Lifting propeller for a 50 g toy with four rotors; this one turns anticlockwise, seen from above.

- It sits directly on a plain motor shaft, 0.8 mm in diameter, that stands 7 mm out of the plastic housing round the motor.
- It turns in a foam duct of 51.6 mm bore. Keep at least 3 mm from the wall, since the foam can shift.
- Thrust: 12.5 g at 22,400 rpm in a hover, with no more than 0.6 mN m of torque. Short bursts go to 27,500 rpm.
- It must push on by hand in one position only, without glue, and never rub on the housing.
- It will strike carpets and curtains.
- Needed: 400,000 a year.

The duct less 3 mm a side allows 45.6 mm, so I take 45 mm, with two blades. Moulded PP bends rather than breaks when it strikes something.

In a hover the air passes the disc at √(0.123 / (2 x 1.2 x 0.00159)) = 5.7 m/s. The blade angle therefore falls from 25° at 8 mm radius to 12.5° at the tip, which keeps the angle of attack between 6° and 9° over that length. Seen from above, the blade is widest, about 7.3 mm, at 13 mm radius. The sections have a round nose and are 0.8 mm thick at the tip and 0.9 mm where they leave the hub; thinner blades would drag less but are harder to mould.

The hub is 3.8 mm across and 7 mm high. Three flats, 0.7 mm across, grip the 0.8 mm shaft. The bore is blind and 6 mm deep, so the shaft's end is the stop. It leaves 1 mm over the housing, and the propeller can't go on upside down.

The toy's clockwise propellers are mirror images of this one and fit the same shaft, where they would blow upward. Without a mark, only the slope of the blades would tell the two apart, so each blade has a raised B on top, 2 mm high and 0.1 mm proud, at 10 mm radius. With one on both blades, the propeller stays in balance. I ask the designer of the clockwise propeller for an A of the same size in the same place, since a plain mirror image would carry the same B: the letter's upper and lower halves are alike, so it doesn't come out reversed.

CAD program (FreeCAD, mm):

```python
"""Propeller B."""

import math
import FreeCAD as App
import Part
from FreeCAD import Vector

LEAD_IN = 0.3
PROP_D, HUB_D, HUB_H, HUB_TOP_D, HUB_DIMPLE_D, HUB_DIMPLE_H = 45, 3.8, 7, 3.1, 1.7, 0.3
HUB_BORE, HUB_GRIP, HUB_DEPTH = 0.9, 0.7, 6  # three flats in the blind bore grip the 0.8 shaft, whose end is the stop
BLADE_Z, BLADE_CAMBER, BLADE_SPREAD = 3.5, 0.5, 5
BLADE = [(1, 1.1, 30, 1.1), (4, 1.9, 29, 1), (8, 3.0, 25, 0.9), (13, 3.7, 19, 0.85), (17, 3.6, 15.5, 0.85), (20, 2.9, 14, 0.85),
         (21.7, 1.9, 13, 0.8), (PROP_D / 2, 0.6, 12.5, 0.8)]  # radius, half width, pitch angle, greatest thickness measured upright
AEROFOIL = [(-1, 0.35), (-0.75, 0.75), (-0.4, 0.95), (0.2, 1), (0.75, 0.85), (0.95, 0.45)]  # trailing edge to nose: shares of half width and thickness
MARK_R, MARK_RISE = 10, 0.1  # the letter's place on each blade, and how far it stands proud, measured upright
MARK = [(-0.7, -1), (0.4, -1), (0.7, -0.7), (0.7, -0.2), (0.5, 0), (0.7, 0.2), (0.7, 0.7), (0.4, 1), (-0.7, 1)]  # outline of a B
MARK_EYE, MARK_EYE_PITCH = (0.8, 0.55), 0.85  # its two openings


def mean_line(y, pitch):
    """The height of a blade's cambered mean line, y ahead of its middle."""
    return BLADE_Z + y * math.tan(math.radians(pitch)) - BLADE_CAMBER * (y / BLADE_SPREAD) ** 2


def spline(points):
    """A smooth edge through the points."""
    curve = Part.BSplineCurve()
    curve.interpolate(points)
    return curve.toShape()


def make_propeller_b():
    """Turns anticlockwise, seen from above. Each blade is lofted through aerofoil sections with a round nose and a thin trailing edge."""
    sections = []
    for radius, half, pitch, thickness in BLADE:
        back, face = [[Vector(radius, u * half, mean_line(u * half, pitch) + side * share * thickness / 2) for u, share in AEROFOIL]
                      for side in (1, -1)]
        nose = AEROFOIL[-1][0] * half + AEROFOIL[-1][1] * thickness / 3
        sections.append(Part.Wire([
            spline(back),
            spline([back[-1], Vector(radius, nose, mean_line(nose, pitch)), face[-1]]),
            spline(face),
            Part.LineSegment(face[0], back[0]).toShape(),
        ]))
    blade = Part.makeLoft(sections, True, False, False, 8)

    # a raised B on the upper skin tells it from the clockwise propeller
    outline = [Vector(MARK_R + x, y, 0) for x, y in MARK]
    mark = Part.Face(Part.makePolygon(outline + outline[:1])).extrude(Vector(0, 0, HUB_H))
    eye_x, eye_y = MARK_EYE
    for y in (-MARK_EYE_PITCH / 2, MARK_EYE_PITCH / 2):
        mark = mark.cut(Part.makeBox(eye_x, eye_y, HUB_H, Vector(MARK_R - eye_x / 2, y - eye_y / 2, 0)))
    mark = mark.common(blade.translated(Vector(0, 0, MARK_RISE)))
    blade = blade.fuse(mark).removeSplitter()

    part = Part.makeCylinder(HUB_D / 2, HUB_H)
    top = [e for e in part.Edges if e.CenterOfMass.z > HUB_H - 0.01]
    part = part.makeChamfer((HUB_D - HUB_TOP_D) / 2, top)
    for angle in (0, 180):
        part = part.fuse(blade.rotated(Vector(0, 0, 0), Vector(0, 0, 1), angle))
    part = part.removeSplitter()

    corners = [Vector(HUB_GRIP * math.cos(math.radians(a)), HUB_GRIP * math.sin(math.radians(a)), 0) for a in (0, 120, 240)]
    grip = Part.Face(Part.makePolygon(corners + corners[:1])).extrude(Vector(0, 0, HUB_DEPTH))
    bore = Part.makeCylinder(HUB_BORE / 2, HUB_DEPTH).common(grip).removeSplitter()
    part = part.cut(bore)
    part = part.cut(Part.makeCone(HUB_GRIP / 2 + LEAD_IN, HUB_GRIP / 4, LEAD_IN + HUB_GRIP / 4))
    part = part.cut(Part.makeCylinder(HUB_DIMPLE_D / 2, HUB_DIMPLE_H, Vector(0, 0, HUB_H - HUB_DIMPLE_H)))
    return part.removeSplitter()


result = make_propeller_b()
Part.show(result)
```
